Rain must not enter a drone's electronics bay round its battery connectors. Each connector has a 60 x 28 mm flange, 2 mm thick, and a 40 x 20 mm body that drops through a 40.6 x 20.6 mm opening in a flat aluminium deck. Two M3 screws with nylon patches, 25 mm either side of the centre, draw the nylon flange down by hand tightening. Design the seal between flange and deck; 160 are used a year.

A thin nylon flange held by only two screws would bow over a hard gasket, so I use soft closed-cell foam, which takes up very little water. It is 1.5 mm thick and is squeezed by a third, to 1.0 mm. Nothing stops the flange there, and the screws could crush the foam flat. So once both heads touch the flange and it lies on the foam, each screw gets one more turn, which is 0.5 mm, in alternate half turns; the nylon patches hold them there.

The outline follows the flange and the opening follows the deck's, so no foam hangs in the connector's way. That leaves a sealing band 3.7 mm wide along the sides and 3.0 mm between the opening and each 3.4 mm screw hole. A laser cuts it from flat sheet, with no cutting die to pay for at this number.

CAD program (build123d, mm):

```python
"""Inlet gasket."""

from build123d import *

CLEAR = {3: 3.4, 4: 4.5, 5: 5.5}  # ISO 273, medium
INLET_BODY = (40, 20, 13)
INLET_FLANGE = (60, 28, 2)
INLET_SCREW_X = 25
INLET_PLAY = 0.6
INLET_GASKET_T = 1.5
ON = (Align.CENTER, Align.CENTER, Align.MIN)


def turned(point, angle):
    """A point of the plan, turned about the centre."""
    p = Vector(*point).rotate(Axis.Z, angle)
    return (p.X, p.Y)


def pair(centre, half, angle=0):
    """Two screw places, one on each side of a centre."""
    dx, dy = turned((half, 0), angle)
    return [(centre[0] + s * dx, centre[1] + s * dy) for s in (-1, 1)]


INLET_HOLES = pair((0, 0), INLET_SCREW_X)


def inlet_opening():
    with BuildSketch() as opening:
        RectangleRounded(INLET_BODY[0] + INLET_PLAY, INLET_BODY[1] + INLET_PLAY, 1)
    return opening.sketch


# Closed-cell foam, squeezed by a third.
with BuildPart() as gasket:
    Box(*INLET_FLANGE[:2], INLET_GASKET_T, align=ON)
    extrude(inlet_opening(), amount=INLET_GASKET_T, mode=Mode.SUBTRACT)
    with Locations(*INLET_HOLES):
        Hole(CLEAR[3] / 2)

result = gasket.part
```
